Eight small pivots a year join a robot's shin links to its ankles. At each one, a ball bearing has to be held at a fixed distance from a side plate, and that's your part.

Datum is the plate's outer face. The plate is 3.04 mm thick with a reamed 4.40 mm hole. The bearing's inner ring has a 3 mm bore and is 4.6 mm across; its near face must sit 2.08 mm from the datum. The shield round the ring, up to 6.8 mm across, must not be touched. An M3 x 8 screw comes from outside, bears on the ring's far face and passes through its 4 mm width.

Behind the plate there is only about 1 mm of room, so neither a nut nor a spacer fits there. A landing on the toe loads the bearing with about 110 N across its axis.

With no room for a nut behind the plate, the collar itself has to be the nut. It is bored right through and tapped M3; the screw leaves the ring with 4 mm to go, and all of that engages.

A 4.43 mm spigot is pressed into the 4.40 mm hole. It is 3 mm long, so it ends just inside the plate. A 7 mm shoulder lies on the outer face and takes the tilt. Toward the bearing the diameter drops to 4.6 mm for the last 0.5 mm, so that only the inner ring is clamped and the shield stays free. Shoulder and nose together make the 2.08 mm.

The load acts about 4.1 mm from the plate: 110 x 4.1 = 450 N mm. The spigot alone, as a tube of 4.43 by 3 mm, would see 67 MPa, which 6061-T6 bears. All diameters share one axis, so the part is turned from bar in one clamping.

The part in build123d (millimetres):

```python
"""Ankle collar. Tapped M3, since neither a nut nor a spacer fits behind the plate."""

from functools import cache
from build123d import *

THIN = 1.52
BREAK = 0.3
LEG_SERVO_H = 35
HORN_RISE = 4.5
LEG_HORN_FACE = LEG_SERVO_H / 2 + HORN_RISE
LEG_IN = LEG_SERVO_H / 2
LEG_OUT = LEG_IN + THIN
BEARING_LIP = 0.9
BEARING_RACE = 4.6
COLLAR_D, COLLAR_NOSE, COLLAR_L, COLLAR_BORE = 7, 0.5, LEG_HORN_FACE - BEARING_LIP - LEG_OUT, 3.03
SPIGOT_D = 4.43
SPIGOT_L = 3
ON_BASE = (Align.CENTER, Align.CENTER, Align.MIN)
UNDER_BASE = (Align.CENTER, Align.CENTER, Align.MAX)


@cache
def make_collar(bore=COLLAR_BORE):
    """Its shoulder lies on the side plate, at z = 0."""
    with BuildPart() as collar:
        Cylinder(SPIGOT_D / 2, SPIGOT_L, align=UNDER_BASE)
        chamfer(edges().sort_by(Axis.Z)[0], BREAK)
        Cylinder(COLLAR_D / 2, COLLAR_L - COLLAR_NOSE, align=ON_BASE)
        Cylinder(BEARING_RACE / 2, COLLAR_L, align=ON_BASE)  # the nose bears on the inner ring alone
        Hole(bore / 2)
    return collar.part


result = make_collar(bore=3)
```
